- Job: the middle length of the dry pressure hull of an underwater vehicle.
- Datum: its aft end. It is 990 mm long, and a short hull course of the same section butts against each end.
- Outside diameter 710 mm, because the pads welded on outside are hollowed to a 355 mm radius. The lifting pad, 220 x 130 mm, is centred 655 mm from the datum and takes a 30 kN pull.
- Four ring ribs stand inside, centred at 0, 330, 660 and 990 mm. They are 15.88 mm thick with a 620 mm opening, and are finished to suit the bore.
- Load: 38 bar from outside at the proof test, with the matching end thrust of 1500 kN.
- Environment: sea water outside, dry air inside.
- Six a year.

At 710 mm across and six a year, plate is the practical start: plasma-cut, rolled and closed with one long welded seam. Aluminium 6061 welds well and keeps the hull light enough to float.

The long seam sets the wall, because the hoop stress runs straight across it. At proof, 3.8 x 355 / 15.88 = 85 MPa, and welded 6061 yields at about 110. A 12.7 mm wall would see 106 MPa, which leaves nothing for a shell that is not quite round.

The end thrust puts only about half the hoop stress on the butt welds, and the end ribs back those welds. The cylinder stays plain, with no holes or steps. Rolled plate does not come out truly round, so the ribs are fitted to its measured girth and round it.

CAD program (FreeCAD, mm):

```python
"""Middle cylinder."""

import FreeCAD as App
import Part
from FreeCAD import Vector

HULL_R = 355
HULL_AFT = -975
HULL_FORE = 730
WALL = 15.88
RING_L = 152.4
RIB_X = [-645, -315, 15, 345]
COURSES = {"Aft cylinder": (HULL_AFT + RING_L, RIB_X[0]), "Middle cylinder": (RIB_X[0], RIB_X[-1]), "Fore cylinder": (RIB_X[-1], HULL_FORE - RING_L)}
name = "Middle cylinder"

aft, fore = COURSES[name]
# the seams are bevelled by hand, welded right through and dressed flush
cylinder = Part.makeCylinder(HULL_R, fore - aft)
bore = Part.makeCylinder(HULL_R - WALL, fore - aft + 2, Vector(0, 0, -1))

result = cylinder.cut(bore)
Part.show(result)
```
